- Clamps cameras and a transmitter to the round crossbar of a rover's mast. The bar is 6061-T6 aluminium tube, 41.275 mm outside with a 3 mm wall.
- Datum: the tube's axis.
- Each unit has a flat face that touches the tube, 20.6 mm from the axis. It has M5 threads 33.6 mm to each side.
- The thinnest of these faces is a 6.35 mm plate. The screws are M5 x 16.
- Must come off and go back with a hex key, and let the unit be turned about the bar to aim it.
- Worst load: a camera on two of these, whose jolts try to turn each one about the bar with 5.8 N m.
- Dust, sun, -10 to +35 °C.
- 15 a year.

The unit must hold by friction alone, since it is aimed by turning. At a friction of 0.2, 5.8 N m needs 5.8/(2 × 0.2 × 0.0206) = 700 N of clamping, or 350 N a screw. M5 gives that many times over, and at its usual 5 N m it would crush the tube: 5/(0.2 × 0.005) = 5000 N a screw, or 10 000 N in all, bends the tube's wall with 0.318 × 10 000 × 19.1 = 60 700 N mm. Shared by 57 mm of tube, which is the saddle's width and a tube radius to each side, that makes 60 700/(57 × 3²/6) = 710 MPa, and the tube yields at 240. So tighten the screws to 1 N m only, with medium thread-locker. That gives 1000 N a screw, nearly three times the need, and 142 MPa in the tube. Whenever the unit is aimed anew, clean the screws and their threads and put on fresh thread-locker: dried remains drag, and can use up so much of the 1 N m that the unit slips.

To be sure that the screws squeeze the tube and not the feet, the feet end 1 mm short of the unit's face. The arch is 41.8 mm wide between its legs, 0.5 mm more than the tube: laser and tube can each stray by 0.2 mm, and an arch of the tube's own diameter could then jam on the bar. Its crown lies 20.6 mm from the axis, so that it still meets the tube. The arch is 7 mm thick at the crown and 6.75 mm in the legs. The feet are 9 mm thick, so an M5 x 16 screw passes 9 mm of foot and the 1 mm gap, and has 6 mm left for the thinnest plate.

The profile is the same all the way through, so I laser it from 15.88 mm plate of 6061-T6. That width spreads the grip along the thin tube. Only the two 5.5 mm screw holes are drilled, from the edge.

CAD program (build123d, mm):

```python
"""Bar saddle."""

import math
from build123d import *

T_THICK = 15.88
CLEAR = {3: 3.4, 4: 4.5, 5: 5.5, 6: 6.6, 8: 9, 10: 11, 12: 13}
BAR_D = 41.275
SADDLE_SCREWS, SADDLE_FOOT = 13, 9  # beyond the tube's radius; thickness
SADDLE_PLAY = 0.5  # of the tube between the legs


def polar(radius, angle, about=(0, 0)):
    return about[0] + radius * math.cos(math.radians(angle)), about[1] + radius * math.sin(math.radians(angle))


def bearing_of(a, b):
    return math.degrees(math.atan2(b[1] - a[1], b[0] - a[0]))


def tangents(circles):
    """The straight runs of a band round circles (x, y, r), which are listed anticlockwise."""
    runs = []
    for a, b in zip(circles, circles[1:] + circles[:1]):
        angle = bearing_of(a, b) - math.degrees(math.acos((a[2] - b[2]) / math.dist(a[:2], b[:2])))
        runs.append((polar(a[2], angle, a), polar(b[2], angle, b)))
    return runs


def outline(*corners):
    """A closed sketch through corners (x, y), or (x, y, radius) where they are rounded."""
    with BuildSketch() as sketch:
        Polygon(*[c[:2] for c in corners], align=None)
        for x, y, radius in [c for c in corners if len(c) > 2]:
            fillet(sketch.vertices().sort_by_distance((x, y, 0))[0], radius)
    return sketch.sketch


def panel(x0, x1, y0, y1, radius=0):
    return outline(*[(x, y, radius) if radius else (x, y) for x, y in ((x0, y0), (x1, y0), (x1, y1), (x0, y1))])


def band(circles):
    """The sketch inside a band round circles (x, y, r), which are listed anticlockwise."""
    runs = tangents(circles)
    with BuildSketch() as sketch:
        with BuildLine():
            for (x, y, r), before, after in zip(circles, runs[-1:] + runs, runs):
                start = bearing_of((x, y), before[1])
                CenterArc((x, y), r, start, (bearing_of((x, y), after[0]) - start) % 360)
                Line(*after)
        make_face()
    return sketch.sketch


def stroke(a, b, width):
    return band([(*a, width / 2), (*b, width / 2)])


def holes(points, d, plane=Plane.XY, depth=None):
    """Holes square to the plane: right through, or depth to each side of it."""
    with Locations(*[plane.location * Pos(*p) for p in points]):
        Cylinder(d / 2, 2 * (depth or 700), mode=Mode.SUBTRACT)


d = BAR_D

r = d / 2
with BuildPart() as part:
    with BuildSketch():
        add(stroke((0, 0), (0, -d), d + 14))
        add(panel(-r - SADDLE_SCREWS - 8, r + SADDLE_SCREWS + 8, -d, 1 - r + SADDLE_FOOT, 2))
        add(stroke((0, -SADDLE_PLAY / 2), (0, -d), d + SADDLE_PLAY), mode=Mode.SUBTRACT)  # its crown still meets the tube
        add(panel(-2 * d, 2 * d, -3 * d, 1 - r), mode=Mode.SUBTRACT)
    extrude(amount=T_THICK)
    holes([(s * (r + SADDLE_SCREWS), T_THICK / 2) for s in (1, -1)], CLEAR[5], Plane.XZ)

result = part.part
```
